- Covers the outer half of the right track near the rider's hand, just ahead of the drive axle. People will lean on it.
- Datum: drive axle centre on the side plate's outer face; x rearwards, z up, y inwards.
- Fixing points: 6.6 mm holes in the side plate at (-58, 18) and (-25, -34), with M6 threads behind.
- A tail arm lies on the same face. Its front edge runs down x = -23 to z = -12 and then slopes down and rearwards at 45 degrees.
- The track runs from y = 11 to y = 119, and its tread passes up to 106 mm above the axle.
- Load: 200 N downward anywhere on top.
- Outdoors, with sand and salt. 200 a year.

A hand on the top's front inner corner decides the thickness. The top reaches forward to x = -196, and there the bend and its skirt make it a stiff angle, so the weakest section is the upright cheek. The hand bends it inwards with 200 × 67 / 252 = 53 MPa and forwards with 200 × 130 / 1764 = 15 MPa, together 68 MPa in 6 mm sheet. 5052-H32 yields at 193 MPa, 2.8 times as much. In 4 mm sheet it would be 142 MPa, which leaves a factor of only 1.4 on a part that people lean on.

The guard is one laser-cut blank with a single bend of 9 mm inside radius, which suits this thickness. The top lies 140 mm above the axle, so its underside clears the tread by 28 mm. It reaches 64 mm inwards, 1 mm short of the track's middle. The bend runs on forward to x = -196, with the top filled out to it and a skirt below it down to z = 105, 1 mm below the tread's highest point. A plain arm 42 mm wide, with its outer edge at y = 22, would leave the outermost 11 mm of the track open for 109 mm ahead of the cheek, right beside a leaning hand.

The upright cheek is 42 mm wide and spreads at its foot to both screws. Its rear edge follows the tail arm with a gap of 3 mm or more, so both lie flat on the side plate. Powder coat finishes it.

The part in build123d (millimetres):

```python
"""Right guard."""

import functools
from build123d import *

CLEAR = {3: 3.4, 4: 4.5, 5: 5.5, 6: 6.6, 8: 9, 10: 11, 12: 13}  # ISO 273 clearance holes
GUARD_SCREWS = [(-58, 18), (-25, -34)]
GUARD_X0, GUARD_X1, GUARD_Z, GUARD_NOSE_X, GUARD_REACH, GUARD_HOLE_Y, GUARD_HOLES = -87, -45, 140, -196, 55, 34, (-178, -97)
GUARD_SKIRT_Z = 105  # ahead of the cheek the skirt keeps a leaning hand off the track's edge
GUARD_T, GUARD_R = 6, 9  # stout enough to lean on, with the wider bend that this takes


def outline(*corners):
    """A closed sketch through corners (x, y) or (x, y, radius)."""
    with BuildSketch() as sketch:
        with BuildLine():
            Polyline([c[:2] for c in corners], close=True)
        make_face()
        for x, y, radius in (c for c in corners if len(c) > 2):
            fillet(sketch.vertices().sort_by_distance((x, y, 0))[0], radius)
    face = sketch.face()
    return face if face.normal_at().Z > 0 else -face


def bend(sheet, start, end, angle, t, r):
    """The bend on the edge start-end of a sheet that lies t thick on that plane, and the plane of the flange to its left. A positive angle folds up."""
    a, b = sheet.from_local_coords(start), sheet.from_local_coords(end)
    axis = Axis(a + sheet.z_dir * (t + r if angle > 0 else -r), (b - a) * angle)
    edge = Face(Wire.make_polygon([a, b, b + sheet.z_dir * t, a + sheet.z_dir * t]))
    turned = [Vertex(p).rotate(axis, abs(angle)).center() for p in (a, a + sheet.z_dir)]
    return Solid.revolve(edge, abs(angle), axis), Plane(turned[0], x_dir=b - a, z_dir=turned[1] - turned[0])


@functools.cache
def make_right_guard():
    """x and z are 0 at the drive axle. y is 0 on the guard's outer face and runs outwards, so the side plate's outer face is at y = -6."""
    root, length = GUARD_Z - GUARD_T - GUARD_R, GUARD_X1 - GUARD_NOSE_X
    with BuildPart() as guard:
        with BuildSketch(Plane.XZ):
            add(outline((GUARD_NOSE_X, root), (GUARD_NOSE_X, GUARD_SKIRT_Z, 6), (GUARD_X0, GUARD_SKIRT_Z, 10), (GUARD_X0, -4, 50), (-32, -47, 20), (-10, -47, 4), (-10, -30, 4), (-26, -14, 6), (-26, 34, 6), (GUARD_X1, 46, 8), (GUARD_X1, root)))
            with Locations(GUARD_SCREWS):
                Circle(CLEAR[6] / 2, mode=Mode.SUBTRACT)
        extrude(amount=GUARD_T)
        corner, top = bend(Plane.XZ, (GUARD_NOSE_X, root), (GUARD_X1, root), 90, GUARD_T, GUARD_R)
        add(corner)
        with BuildSketch(top):
            add(outline((0, 0), (length, 0), (length, GUARD_REACH, 20), (0, GUARD_REACH, 20)))
            with Locations([(x - GUARD_NOSE_X, GUARD_HOLE_Y) for x in GUARD_HOLES]):
                Circle(CLEAR[6] / 2, mode=Mode.SUBTRACT)
        extrude(amount=GUARD_T)
    return guard.part


result = make_right_guard()
```
